Two of these hold a folding handle on the front of a power supply, and clamp the upper corners of its fan.

- From the front face inwards: 1 mm steel panel with a 3.4 mm hole, then 20 mm of fan with a 3.5 mm hole, then an M3 lock nut 4 mm high.
- The handle's pivot is a 2 mm rivet across the post, 9.7 mm in front of the panel.
- On the rivet sit a flat eye 1.8 mm thick and a spring washer pressed to 0.4. The eye sweeps a radius of 3.2 mm round the rivet.
- Beyond 4.5 mm from the rivet the handle is a full 6 mm rod, which must swing past the post.
- Nothing may stand more than 15 mm in front of the panel.
- Pull: 75 N along the post.
- Indoor air, handled often; 40,000 a year.

At 40,000 a year a headed pin is cheaper than a turned one. The post is cold-headed from C10C steel, thread-rolled, slotted, drilled in a jig and nickel-plated.

The head is 6 mm across and 12 long. It ends 2.3 mm beyond the rivet, so its corners stay within 3.8 mm of the pivot and the rod clears them. The slot is 2.4 wide: eye and washer take 2.2 and leave 0.2 play. Its floor is 3.7 mm behind the rivet, outside the eye's 3.2 mm sweep.

The M3 shank is 26 mm long. Panel, fan and nut take 25, so the thread comes out of the nut by 1 mm. The rivet hole is 2.1.

The thread is the most stressed section: 75 N/5.0 mm² = 15 N/mm². The two arms beside the rivet hole have 7 mm² together and see 11.

The model, in CadQuery:

```python
"""Post. Head along +z, M3 shank along -z."""

import cadquery as cq

M3 = 3
POST_D, POST_L, POST_CHAMFER, PIVOT = 6, 12, 0.6, 9.7
SLOT_W = 2.4
SLOT_FLOOR = 6
SHANK_L = 26
RIVET_HOLE = 2.1

head = cq.Workplane("XY").circle(POST_D / 2).extrude(POST_L).faces(">Z").chamfer(POST_CHAMFER)
shank = cq.Workplane("XY").circle(M3 / 2).extrude(-SHANK_L).faces("<Z").chamfer(0.3)
slot = cq.Workplane("XY", origin=(0, 0, SLOT_FLOOR)).rect(2 * POST_D, SLOT_W).extrude(POST_L)
rivet = cq.Workplane("XZ", origin=(0, 0, PIVOT)).circle(RIVET_HOLE / 2).extrude(POST_D, both=True)

result = head.union(shank).cut(slot).cut(rivet)
```
